- Main body of a small electric rod actuator, joining its rear bearing case to its front guide bracket, 62 mm apart.
- Datum: rod axis at the rear joint; z forward, mounting plate at y = -22.5.
- Rear case: M4 screws at (±17, 17) and (±11.5, -17.5); 3 mm dowels at (19, -9.5) and (-19, 9.5).
- Bracket at z = 62: M6 screws on a 34 mm square, a 35.97 mm pilot 2 mm long, and a 3 mm dowel at (19, -9.5).
- Plate: M5 screws at x = ±17, z = 8 and 38; 5 mm dowel at x = 0, z = 57.
- A 31.9 mm plastic ring slides inside, from z = 2.6 to 59.6.
- Grease must reach the screw at z = 28. Guide housings, 35 mm across, stand at x = ±45.
- Loads: 150 N thrust; 50 N sideways, 100 mm ahead of the nose.
- Dusty rooms, 0 to 40 °C; 1,200 a year.

The section is constant and 1,200 a year repay a simple die, so I extrude it in 6063-T6 with its bore, then saw, face, bore and tap it. The outside is 45 mm square. A 32 mm bore, finished to H7 for the sliding ring, leaves 6.5 mm of wall at the sides and solid corners for the M6 and M5 threads.

The nose has a 36 mm recess, 2.1 mm deep, so the pilot centres the bracket while the faces still meet. On the mounting side, a relief 20 mm wide and 0.5 mm deep leaves two outer strips to sit on the plate, so a slight crown in the middle cannot make it rock.

Two M4 grease ports open at z = 28. One faces a guide housing; the other is turned to 150 degrees, where a nozzle passes that side's housing. Both sides also have M5 threads. The part is anodised, with the fits masked.

The part in CadQuery (millimetres):

```python
"""Frame."""

import math
import cadquery as cq

CORE = {2: 1.6, 2.5: 2.05, 3: 2.5, 4: 3.3, 5: 4.2, 6: 5.0}  # tap drills, ISO coarse threads
PITCH = {2: 0.4, 2.5: 0.45, 3: 0.5, 4: 0.7, 5: 0.8, 6: 1.0}
POINT = 140  # drill point
LEAD_IN = 0.4
EDGE = 0.3
FLOOR_PLAY = 0.1  # under a spigot, so that the joint faces meet
BODY_W = 45
HALF = BODY_W / 2
FRAME_L = 62
BODY_R = 1
SQUARE = 34  # nose screws and mounting rows
BORE = 32
RELIEF_W, RELIEF_DEPTH = 20, 0.5
BOTTOM_HOLES_Z = (8, 38)
SIDE_HOLES_Z = (16, 46)
MOUNT_THREAD, MOUNT_DEPTH = 5, 6
DOWEL_D, DOWEL_DEPTH, DOWEL_Z = 5, 3.5, 57
GREASE_Z, GREASE_THREAD, GREASE_SEAT, GREASE_SEAT_DEPTH = 28, 4, 8.5, 2.2  # with the rod out, the ports face the bare screw
GREASE_ANGLES = (0, 150)  # the second port looks past its bushing housing
NOSE_THREAD, NOSE_THREAD_DEPTH = 6, 9.5
NOSE_SCREWS = [(x * SQUARE / 2, y * SQUARE / 2) for x, y in ((1, 1), (-1, 1), (-1, -1), (1, -1))]
CASE_THREAD, CASE_THREAD_DEPTH = 4, 8.5
CASE_SCREWS = [(17, 17), (-17, 17), (-11.5, -17.5), (11.5, -17.5)]  # fit one way only
PIN_D = 3
PIN_DEPTH = 5
PIN_DRILL = 2.8
REAM_RUN = 1
NOSE_PIN = (19, -9.5)  # clocks the bracket
CASE_PINS = [NOSE_PIN, (-NOSE_PIN[0], -NOSE_PIN[1])]  # centre the screw's bearings on the bore
NOSE_PILOT = 36
NOSE_PILOT_DEPTH = 2


def bored(body, face, places, points):
    """Holes from (diameter, depth) points, sunk into the face that the workplane stands on."""
    corners = [(0, 0), *[(d / 2, -z) for d, z in points]]
    if points[-1][0]:
        corners.append((0, -points[-1][1]))
    tool = cq.Workplane("XZ").polyline(corners).close().revolve(360, (0, 0), (0, 1)).val()
    return body.copyWorkplane(face).pushPoints(places).cutEach(lambda loc: tool.moved(loc), True)


def point_length(d):
    return d / 2 / math.tan(math.radians(POINT / 2))


def drilled_depth(d, depth):
    return depth + 2 * PITCH[d]


def tapped(d, depth):
    deep = drilled_depth(d, depth)
    return [(d, 0), (d, depth), (CORE[d], depth), (CORE[d], deep), (0, deep + point_length(CORE[d]))]


def seat(d, depth, lead=LEAD_IN):
    return [(d + 2 * lead, 0), (d, lead), (d, depth)]


def reamed(d, depth):
    deep = depth + REAM_RUN
    return [*seat(d, depth, EDGE), (PIN_DRILL, depth), (PIN_DRILL, deep), (0, deep + point_length(PIN_DRILL))]


def from_below(places):
    """Places on the face that looks down, with x and y given as seen from above."""
    return [(x, -y) for x, y in places]


nose_face = cq.Workplane("XY", origin=(0, 0, FRAME_L))
case_face = cq.Workplane(cq.Plane(origin=(0, 0, 0), xDir=(1, 0, 0), normal=(0, 0, -1)))
mount_face = cq.Workplane("XZ", origin=(0, -HALF, 0))
relief_face = cq.Workplane("XZ", origin=(0, RELIEF_DEPTH - HALF, 0))
side_faces = [
    cq.Workplane(cq.Plane(origin=(s * HALF, 0, 0), xDir=(0, s, 0), normal=(s, 0, 0)))
    for s in (1, -1)
]

frame = (
    cq.Workplane("XY")
    .box(BODY_W, BODY_W, FRAME_L, centered=(True, True, False))
    .edges("|Z")
    .fillet(BODY_R)
)
relief = (
    cq.Workplane("XY")
    .center(0, -HALF)
    .rect(RELIEF_W, 2 * RELIEF_DEPTH)
    .extrude(FRAME_L)
)
frame = frame.cut(relief)

frame = bored(frame, case_face, [(0, 0)], seat(BORE, FRAME_L))
frame = bored(frame, nose_face, [(0, 0)], seat(NOSE_PILOT, NOSE_PILOT_DEPTH + FLOOR_PLAY))
frame = bored(frame, nose_face, NOSE_SCREWS, tapped(NOSE_THREAD, NOSE_THREAD_DEPTH))
frame = bored(frame, case_face, from_below(CASE_SCREWS), tapped(CASE_THREAD, CASE_THREAD_DEPTH))

rows = (SQUARE / 2, -SQUARE / 2)
frame = bored(frame, mount_face, [(x, z) for x in rows for z in BOTTOM_HOLES_Z], tapped(MOUNT_THREAD, MOUNT_DEPTH))
for side_face in side_faces:
    frame = bored(frame, side_face, [(y, z) for y in rows for z in SIDE_HOLES_Z], tapped(MOUNT_THREAD, MOUNT_DEPTH))
frame = bored(frame, relief_face, [(0, DOWEL_Z)], seat(DOWEL_D, DOWEL_DEPTH, EDGE))
frame = bored(frame, nose_face, [NOSE_PIN], reamed(PIN_D, PIN_DEPTH))
frame = bored(frame, case_face, from_below(CASE_PINS), reamed(PIN_D, PIN_DEPTH))

grease_plane = cq.Workplane("YZ", origin=(HALF - GREASE_SEAT_DEPTH, 0, GREASE_Z))
grease_port = (
    grease_plane.circle(GREASE_SEAT / 2)
    .extrude(HALF)
    .union(grease_plane.circle(GREASE_THREAD / 2).extrude(-HALF / 2))
)
for angle in GREASE_ANGLES:
    frame = frame.cut(grease_port.rotate((0, 0, 0), (0, 0, 1), angle))

result = frame
```
